Below the hinge of a drop-out fuse, one steel part holds the line clamp and stops the fuse holder when it falls.

Datum: the hinge bolt's axis, on this part's top face; x runs toward the insulator, z up.
- A copper strap 32 wide and 2 thick lies on the top face. It turns down with an 8 mm inside radius and continues along x = 19.
- The hinge's gussets stand either side, 33 mm apart, and reach below the top face as far as x = 0.7.
- The M8 carriage bolts have square necks up to 8.6 mm. One stands at the datum with its head below. The clamp's bolt runs along x at z = -30, with its head on the side away from the strap.
- The falling holder arrives at x = -3, z = -49, moving toward the insulator, with an estimated 1.7 J.
- The line's current flows in the strap. Outdoors for thirty years.

The blow acts 47 mm below the top plate, so this part is a spring as much as a bracket. It is stamped from 4 mm S355 and hot-dip galvanised. A tongue lies under the hinge, a leg goes down and carries the clamp, and a foot turns forward to x = -3 to meet the holder.

Width sets the strength. At 50 mm the leg begins to yield at 355 × 133 / 47 = 1.0 kN, while at the tongue's 32 mm it would begin at 0.64 kN. The gussets allow only 32 mm between them, so the part widens to 50 at x = 3, just past their ends. The first drops may still set the foot slightly, and a drop test must show how much.

The bends have a 4 mm inside radius, so the outer one is 8 mm and the copper strap nests on it. Both bolt holes are 9 mm squares, which keep the bolts from turning.

The part in CadQuery (millimetres):

```python
"""Lower terminal. A wide bracket that springs under the falling holder, with a tongue between the hinge's gussets."""

import cadquery as cq

NECK_HOLE = 9
BAR_T = 4
BAR_R = 4
TERMINAL_W = 32
LOWER_CLAMP = (17, -30)
LOWER_TERMINAL_PATH = [(-11, -BAR_T / 2), (LOWER_CLAMP[0], -BAR_T / 2), (LOWER_CLAMP[0], -49), (-3, -49)]  # its foot is the falling holder's buffer
BUFFER_W, SHOULDER_X = 50, 3  # the lower terminal is wider behind the hinge's gussets

tip_x, top_z = LOWER_TERMINAL_PATH[0]
foot_x, foot_z = LOWER_TERMINAL_PATH[-1]
inner_x, outer_x = LOWER_CLAMP[0] - BAR_T / 2, LOWER_CLAMP[0] + BAR_T / 2

# The bent strip
bracket = (
    cq.Workplane("XZ")
    .polyline([
        (tip_x, top_z + BAR_T / 2),
        (outer_x, top_z + BAR_T / 2),
        (outer_x, foot_z - BAR_T / 2),
        (foot_x, foot_z - BAR_T / 2),
        (foot_x, foot_z + BAR_T / 2),
        (inner_x, foot_z + BAR_T / 2),
        (inner_x, top_z - BAR_T / 2),
        (tip_x, top_z - BAR_T / 2),
    ])
    .close()
    .extrude(BUFFER_W / 2, both=True)
)
bracket = (
    bracket.edges("|Y")
    .edges(cq.selectors.BoxSelector((inner_x - 1, -1, foot_z), (inner_x + 1, 1, top_z)))
    .fillet(BAR_R)
)
bracket = bracket.edges("|Y").edges(">X").fillet(BAR_R + BAR_T)

# The tongue, narrower than the strip as far as the shoulders
notch_y = (TERMINAL_W + BUFFER_W) / 4
notches = (
    cq.Workplane("XY")
    .pushPoints([((tip_x + SHOULDER_X) / 2, -notch_y), ((tip_x + SHOULDER_X) / 2, notch_y)])
    .rect(SHOULDER_X - tip_x, (BUFFER_W - TERMINAL_W) / 2)
    .extrude(-BAR_T)
)
bracket = bracket.cut(notches)

# Rounded corners of the tongue, the shoulders and the foot
CORNERS = [
    (tip_x, TERMINAL_W / 2, top_z, BAR_T),
    (SHOULDER_X, TERMINAL_W / 2, top_z, BAR_T / 2),
    (SHOULDER_X, BUFFER_W / 2, top_z, BAR_T),
    (foot_x, BUFFER_W / 2, foot_z, BAR_T),
]
for side in (-1, 1):
    for x, y, z, radius in CORNERS:
        bracket = (
            bracket.edges("|Z")
            .edges(cq.selectors.NearestToPointSelector((x, side * y, z)))
            .fillet(radius)
        )

# Square holes for the neck and the clamp
for center in [(0, 0, top_z), (LOWER_CLAMP[0], 0, LOWER_CLAMP[1])]:
    bracket = bracket.cut(cq.Workplane("XY").box(NECK_HOLE, NECK_HOLE, NECK_HOLE).translate(center))

result = bracket
```
